The last gear of a toy servo turns a shaft that can carry a plate at either face of the case. Five a robot, 500,000 a year. Stall torque is 0.4 N m, either way.

Datum: the front face on the axis, z forward, in mm.

- Driving pinion: 10 teeth, module 0.4, 20°, shift +0.35, centre distance 9; ratio 3.5. Room for the wheel: z = -5.6 to -2.8.
- Bronze bushes: bore 5 from z = -2.8 to 0, bore 4 from -13.6 to -10.6.
- Front drive plate: z = 0.15 to 2.1, bore 4.91, eight round splines of 1 mm. An M1.6 x 5 screw holds it, its head seated at 2.9.
- Potentiometer, slid on from behind: z = -19 to -16.9, D bore 4 x 3.5. It must turn without play.
- Rear plate: z = -24.5 to -21, D bore for the same tail, with five of those splines on its round side.

The ratio sets 35 teeth, with a shift of -0.35 to match the pinion. At stall they carry 0.4 / 0.007 = 57 N on a 2.4 mm face, roughly 170 MPa at the root. That calls for hardened steel.

Wheel, shaft, flutes and flat would need hobbing, turning and milling if cut from bar. At 500,000 a year I mould them in one piece from 42CrMo4 powder and sinter it. Only the precise places are machined: the M1.6 thread, and after hardening the two journals and the potentiometer's land.

The journals are 4.95 and 3.95 mm, 0.05 mm under their bushes. On the thinner one, stall torque makes about 33 MPa of shear. The wheel and a shoulder at z = -10.5 each stand 0.1 mm from a bush flange, which limits end play.

The tail's flat has a raised land that makes the D 3.52 mm across in a 3.5 mm bore, so the sensor has no play. A 20° ramp leads it on.

The part in build123d (millimetres):

```python
"""Output gear."""

import math
from build123d import *

PITCH = 6
HALF = PITCH / 2
DRAFT = 0.6
BOARD_T = 1
SERVO_D = 26
HORN_FOOT = 0.15
HORN_FLOOR = 2.1
FLUTE_D, HORN_FLUTES, TAIL_FLUTES = 1, range(0, 360, 45), range(180, 361, 45)  # splines on both ends of the output shaft
HORN_SCREW_D = 1.6
HORN_TAP_DRILL, HORN_TAP_L, HORN_DRILL_L = 1.25, 5, 6
SHAFT_D, TAIL_D, TAIL_FLAT = 5, 4, 1.5
SHAFT_SHOULDER, FLAT_TOP, TAIL_END = -10.5, -15, -24.5
SHAFT_PLAY = 0.05
JOURNAL_IN = 5
SERVO_BOARD_Z = -19
POT_GRIP, POT_RAMP = 0.02, 20  # a land on the shaft's flat is this tight in the potentiometer's 4 x 3.5 D bore, which so turns without play
POT_LAND, POT_RAMP_Z = TAIL_FLAT + SHAFT_PLAY / 2 + POT_GRIP, SERVO_BOARD_Z - BOARD_T
MODULES = (0.4, 0.3, 0.3, 0.3)
WHEEL_TEETH = (35, 40, 40, 36)
WHEEL_SPANS = ((-5.3, -2.9), (-6.9, -5.6), (-9.4, -7.2), (-10.7, -9.7))  # 0.3 apart, which two gears' end play can't close
SHIFT, BACKLASH, PRESSURE_ANGLE = 0.35, 0.08, 20
END_PLAY = 0.1
SIDES = (-1, 1)  # the two flanks of a tooth


def on(axis, level=0):
    """The plane across an axis; sketches on it use the other two coordinates in the order x, y, z."""
    return {"x": Plane.YZ.offset(level), "y": Plane.XZ.offset(-level), "z": Plane.XY.offset(level)}[axis]


def polar(r, angle):
    return r * math.cos(math.radians(angle)), r * math.sin(math.radians(angle))


def outline(plane, corners, r=0):
    """A polygon; a corner's third number is its own radius."""
    with BuildSketch(plane) as sketch:
        Polygon(*[c[:2] for c in corners], align=None)
        for u, v, radius, *_ in [(*c, r) for c in corners]:
            if radius:
                fillet(sketch.vertices().sort_by_distance((u, v, 0))[0], radius)
    return sketch.sketch


def discs(plane, d, *centres):
    with BuildSketch(plane) as sketch:
        with Locations(*(centres or [(0, 0)])):
            Circle(d / 2)
    return sketch.sketch


def pad(sketch, *levels, draft=DRAFT, mode=Mode.ADD):
    """Extrudes a sketch to each level, narrowing by the draft."""
    solids = []
    for face in sketch.faces():
        axis = Vector(*(abs(round(v)) for v in face.normal_at()))
        for level in levels:
            way = axis * (level - face.center().dot(axis))
            solid = Solid.extrude(face, way)
            if draft:
                sides = [f for f in solid.faces() if abs(f.normal_at().dot(axis)) < 0.5]
                solid = solid.draft(sides, Plane(face.center(), z_dir=way), draft)
            solids.append(solid)
    add(solids, mode=mode)


def pocket(sketch, *levels, draft=DRAFT):
    pad(sketch, *levels, draft=draft, mode=Mode.SUBTRACT)


def hole(sketch, level):
    pocket(sketch, level, draft=0)


def turned(profile, mode=Mode.ADD):
    revolve(outline(Plane.XZ, profile), Axis.Z, mode=mode)


def gear_outline(level, module, teeth, shift):
    """Involute spur teeth with fully rounded roots, the first one on +x."""
    pitch_r = module * teeth / 2
    base_r, root_r = pitch_r * math.cos(math.radians(PRESSURE_ANGLE)), pitch_r - module * (1.25 - shift)
    tip_r = pitch_r + module * min(1 + shift, 1.25)

    def involute(r):
        angle = math.acos(min(1, base_r / r))
        return math.tan(angle) - angle

    def half(r):
        thickness = math.pi / 2 + 2 * shift * math.tan(math.radians(PRESSURE_ANGLE)) - BACKLASH
        return math.degrees(thickness / teeth + involute(pitch_r) - involute(r))

    edges = []
    for middle in (k * 360 / teeth for k in range(teeth)):
        for s in SIDES:
            edges.append(Edge.make_three_point_arc(*[polar(r, middle + s * half(r)) for r in (base_r, (base_r + tip_r) / 2, tip_r)]))
        edges.append(Edge.make_line(*[polar(tip_r, middle + s * half(tip_r)) for s in SIDES]))
        edges.append(Edge.make_three_point_arc(polar(base_r, middle + half(base_r)), polar(root_r, middle + 180 / teeth), polar(base_r, middle + 360 / teeth - half(base_r))))
    with BuildSketch(on("z", level)) as sketch:
        add(Face(Wire(edges)))
    return sketch.sketch


def wheel(stage):
    low, high = WHEEL_SPANS[stage]
    pad(gear_outline(low, MODULES[stage], WHEEL_TEETH[stage], -SHIFT), high, draft=0)


def flutes(level, d, angles):
    return discs(on("z", level), FLUTE_D, *[polar((d - SHAFT_PLAY) / 2, angle) for angle in angles])


def output_blank(stock=0):
    """The stock stands on the two journals and the potentiometer's land, which are ground after hardening."""
    shaft, tail, wheel_top, lead = (SHAFT_D - SHAFT_PLAY) / 2, (TAIL_D - SHAFT_PLAY) / 2, WHEEL_SPANS[0][1], 0.3
    with BuildPart() as gear:
        turned([(0, HORN_FLOOR), (shaft - lead, HORN_FLOOR), (shaft + stock, HORN_FLOOR - lead - stock), (shaft + stock, wheel_top), (0, wheel_top)])
        wheel(0)
        pad(discs(on("z", wheel_top), 2 * shaft), SHAFT_SHOULDER, draft=0)
        turned([(0, SHAFT_SHOULDER), (tail + stock, SHAFT_SHOULDER), (tail + stock, TAIL_END + lead + stock), (tail - lead, TAIL_END), (0, TAIL_END)])
        flat = TAIL_FLAT - SHAFT_PLAY / 2  # its ramp turns the potentiometer's rotor into line
        land = POT_LAND + stock
        step_up = [(land, FLAT_TOP), (land, POT_RAMP_Z + (land - flat) / math.tan(math.radians(POT_RAMP))), (flat, POT_RAMP_Z)]
        hole(outline(on("x", -HALF), [(flat - 0.6, TAIL_END), (SHAFT_D, TAIL_END), (SHAFT_D, FLAT_TOP), *step_up, (flat, TAIL_END + 1.2)]), HALF)
        hole(flutes(HORN_FLOOR, SHAFT_D, HORN_FLUTES), HORN_FOOT - END_PLAY)
        hole(flutes(TAIL_END, TAIL_D, TAIL_FLUTES), JOURNAL_IN - SERVO_D + 2 * END_PLAY)
    return gear.part


with BuildPart() as gear:
    add(output_blank())
    hole(discs(on("z", HORN_FLOOR), HORN_SCREW_D), HORN_FLOOR - HORN_TAP_L)
    hole(discs(on("z", HORN_FLOOR), HORN_TAP_DRILL), HORN_FLOOR - HORN_DRILL_L)

result = gear.part
```
